Background: a ball bearing on a conveyor runs in grain dust and rain. In front of each rubber seal goes a shield that turns with the shaft and throws dirt off.

Requirements, with heights counted outwards from the ball plane:
- It sits on the inner ring's end, 33.5 mm across. A ramp from 8.73 down to 8.3 rises to 34 mm and can locate it.
- Countersunk holes begin at 11.4 on that end; leave them free.
- It closes the outer ring's mouth, 46.5 across with its face at 8.5, without touching it. Surplus grease must still get out.
- The standing seal behind it reaches 7.1 near the inner ring and 6.65 near the mouth.
- 500 rpm, no load but its own grip.
- 100,000 a year, on presses with a plain straight stroke.

A thin turning disc with a collar is press work: 0.5 mm DC01, blanked as a ring, formed, restruck to size and blackened.

The collar's bore is 33.4, 0.1 under the ring's end, and the soft steel stretches as it is pressed on. Its inner bend comes to rest on the ramp, which puts the face flush with the outer ring at 8.5. The collar stands 1.4 mm out and ends at 9.9, well short of the holes.

The skirt is 45.6 across, which leaves a gap of 0.45 mm all round: narrow for husks, open for grease. It reaches 1.1 mm into the mouth and ends at 7.4, clear of the seal's rim at 6.65. The back of the face is at 8.0, 0.9 above the seal's lip.

Four small pointed ribs run outwards from the collar.

The model, in build123d:

```python
"""Slinger. z is counted outwards from its face, which lies 8.5 mm out from the ball plane."""

from math import cos, radians, sin
from build123d import *

END_D = 33.5
SLINGER_D, SLINGER_T, SLINGER_BEND = 45.6, 0.5, 0.5
SLINGER_BORE = END_D - 0.1  # pressed on up to the ramp; the soft collar stretches to size
COLLAR_H, SKIRT_H = 1.4, 1.1
DARTS = 4
DART_W = 2
DART_H = 1.3
DART_L = 5.4
FORM_DEPTH = 3  # how far the press form reaches under the face


def radial(angle, r, z):
    """A plane that looks outward from the shaft's axis."""
    way = Vector(cos(radians(angle)), sin(radians(angle)))
    return Plane(way * r + Vector(0, 0, z), x_dir=(-way.Y, way.X), z_dir=way)


def slinger_form(under):
    """All that lies below the slinger's face (under = 0) or its back (under = its thickness)."""
    collar, rim = SLINGER_BORE / 2 + SLINGER_T - under, SLINGER_D / 2 - under
    with BuildPart() as form:
        with BuildSketch(Plane.XZ) as section:
            Polygon((0, -FORM_DEPTH), (rim, -FORM_DEPTH), (rim, -under), (collar, -under), (collar, COLLAR_H), (0, COLLAR_H), align=None)
            fillet(section.vertices().sort_by_distance((rim, -under))[0], SLINGER_BEND + SLINGER_T - under)
            fillet(section.vertices().sort_by_distance((collar, -under))[0], SLINGER_BEND + under)
        revolve()
        for k in range(DARTS):
            at = radial(k * 360 / DARTS, SLINGER_BORE / 2 - SLINGER_T, DART_H - 1.4 * under)
            with BuildSketch(at):
                Polygon((0, 0), (-DART_W / 2, -DART_H), (DART_W / 2, -DART_H), align=None)
            ridge = at.z_dir * DART_L - Vector(0, 0, DART_H + 0.05)
            extrude(amount=ridge.length, dir=ridge.normalized())
    return form.part


with BuildPart() as slinger:
    add(slinger_form(0))
    add(slinger_form(SLINGER_T), mode=Mode.SUBTRACT)
    split(bisect_by=Plane.XY.offset(-SKIRT_H))

result = slinger.part
```
